Please design the front half of a tilting camera pod for a toy quadcopter. Datum is the tilt axis, at the middle of the pod's width; distances forward are toward the lens.

The pod swings through 90° in a recess 22.6 mm wide. Its back turns in an opening in the recess's rear wall, 5.6 mm behind the axis and 21.2 mm wide at the axis's height. Two forks with round seats for 3 mm trunnions carry it, each from 10.45 to 12.25 mm off the middle. On the left trunnion a gear sits from 12.85 to 15.1 mm out and passes up to 13 mN m; its bore has a flat 1.0 mm ahead of the axis. On the right, a spring's tang bears 0.6 mm ahead of the axis, from 12.6 mm outward.

Inside goes an 8.5 mm square camera, its front face 10 mm forward, with a 7 mm lens that ends 13.9 mm forward. Ahead of it sit a clear window of 8.6 mm, whose dome ends 16 mm forward, and a trim ring of 15 mm. The rear half closes the pod 2.2 mm behind the axis. Stray light must stay out. 100,000 a year.

If the trunnions and the camera's seat are in one piece, the picture can't sit crooked to the tilt axis. So this half reaches 2.2 mm past the axis and carries both trunnions. It is injection moulded in black ABS, which keeps light out, with 1.1 mm walls. The mould opens along the lens and parts through the trunnions, so both flats and all the bores come without slides.

The pod is 20 mm wide, which leaves 1.3 mm a side in the recess and 0.6 mm in the opening behind it. Collars of 4.2 mm run out to 10.35 mm and centre it between the forks with 0.1 mm to spare. The gear's flat starts at 12.85 mm and leaves a shoulder there for the gear to stop against.

A square socket of 8.6 mm takes the camera from behind, and stepped bores in the 19 mm barrel take window and trim ring from the front. A small lip under the lens stands 1.1 mm proud of the barrel, farther than the window does.

CAD program (CadQuery, mm):

```python
"""Camera front."""

import math
import cadquery as cq

HOUSING_R, HOUSING_HALF, HOUSING_FRONT, HOUSING_SPLIT, HOUSING_WALL = 10, 10, -11.5, 2.2, 1.1
BARREL_R, LENS_FACE, BEZEL_R, LENS_D = 9.5, -15.5, 7.5, 8.6
TRUNNION_D = 3
TRUNNION_END = 15.1
COLLAR_X = 10.35
FLAT = 1.0
GEAR_X = 12.85
SPRING_WIRE = 0.3
SPRING_X = -12.75
SPRING_FLAT = 0.6
MODULE_W, MODULE_SEAT, MODULE_BACK = 8.5, -10, -6


def slab(x0, x1, y0, y1, z0, z1):
    """A block between these limits."""
    return cq.Workplane("XY", origin=(x0, y0, z0)).box(x1 - x0, y1 - y0, z1 - z0, centered=False)


def turned(points, span=360.0):
    """The outline (r, y), revolved about y through span degrees round the direction -z."""
    return (
        cq.Workplane("YZ")
        .polyline([(y, -r) for r, y in points])
        .close()
        .revolve(span, (0, 0), (1, 0))
        .rotate((0, 0, 0), (0, 1, 0), -span / 2)
    )


def housing(wall=0.0):
    """The pod: a drum behind the axis, a rounded box and the lens barrel ahead of it; with a wall, the room inside."""
    r, half, front, widest = HOUSING_R - wall, HOUSING_HALF - wall, HOUSING_FRONT + wall, HOUSING_SPLIT if wall else 0
    high = math.sqrt(r * r - widest * widest)
    pod = (
        cq.Workplane("YZ")
        .moveTo(widest, high)
        .lineTo(front, high - 0.2)
        .lineTo(front, 0.2 - high)
        .lineTo(widest, -high)
        .threePointArc((r, 0), (widest, high))
        .close()
        .extrude(half + 1, both=True)
        .edges("|X")
        .edges("<Y")
        .fillet(8 - wall)
    )
    sides = (
        cq.Workplane("XY")
        .polyline([
            (half - 0.15, -13), (half, widest), (half - 0.15, 13),
            (0.15 - half, 13), (-half, widest), (0.15 - half, -13),
        ])
        .close()
        .extrude(15, both=True)
    )
    barrel_r, barrel_y = BARREL_R - 1.1 * wall, LENS_FACE + 2 * wall
    barrel_back_r = barrel_r + (-3 - barrel_y) * math.tan(math.radians(1))
    barrel = turned([(0, barrel_y), (barrel_r, barrel_y), (barrel_back_r, -3), (0, -3)])
    return pod.intersect(sides).union(barrel)


def make_camera_front():
    front = housing().edges("<Y").fillet(0.5)
    lip = turned([
        (BEZEL_R + 0.3, LENS_FACE + 0.6), (BEZEL_R + 0.4, LENS_FACE - 1.1),
        (BARREL_R - 0.2, LENS_FACE - 1.1), (BARREL_R - 0.15, LENS_FACE + 0.6),
    ], 72)  # the lip under the lens
    front = front.union(lip).cut(housing(HOUSING_WALL)).cut(slab(-15, 15, HOUSING_SPLIT, 15, -15, 15))

    # The camera module's socket
    half = MODULE_W / 2 + 0.05
    draft = math.tan(math.radians(0.6))
    root = LENS_FACE + 1.5
    depth = MODULE_BACK - 1 - root
    width = 2 * (half + 1.2 + depth * draft)
    socket = (
        cq.Workplane("ZX", origin=(0, root, 0))
        .placeSketch(cq.Sketch().rect(width, width).vertices().fillet(1 + depth * draft))
        .extrude(depth, taper=0.6)
    )
    mouth = 2 * (half - MODULE_SEAT * draft)
    pocket = cq.Workplane("XZ").rect(mouth, mouth).extrude(-MODULE_SEAT, taper=0.6)
    lens_seat = turned([
        (0, LENS_FACE - 0.5), (BEZEL_R + 0.05, LENS_FACE - 0.5),
        (BEZEL_R + 0.05, LENS_FACE + 0.7), (LENS_D / 2 + 0.05, LENS_FACE + 0.7),
        (LENS_D / 2 + 0.05, LENS_FACE + 1.2), (3.6, LENS_FACE + 1.2),
        (3.65, MODULE_SEAT + 1), (0, MODULE_SEAT + 1),
    ])
    # room for the bezel's gate
    gate = cq.Workplane("XZ", origin=(BEZEL_R - 0.6, LENS_FACE + 1.15, 0)).circle(1.2 / 2).extrude(1.15)
    front = front.union(socket).cut(pocket).cut(lens_seat).cut(gate)

    # Trunnions, with flats for the gear and for the spring's tang
    trunnion = (
        cq.Workplane("YZ", origin=(HOUSING_HALF - 0.5, 0, 0))
        .circle(2.1)
        .extrude(COLLAR_X - HOUSING_HALF + 0.5)
        .faces(">X")
        .workplane()
        .circle(TRUNNION_D / 2)
        .extrude(TRUNNION_END - COLLAR_X)
        .faces(">X")
        .edges()
        .chamfer(0.3)
    )
    return (
        front.union(trunnion)
        .union(trunnion.mirror("YZ"))
        .cut(slab(GEAR_X, 20, -3, -FLAT, -3, 3))
        .cut(slab(-20, SPRING_X + SPRING_WIRE / 2, -3, -SPRING_FLAT, -3, 3))
    )


result = make_camera_front()
```
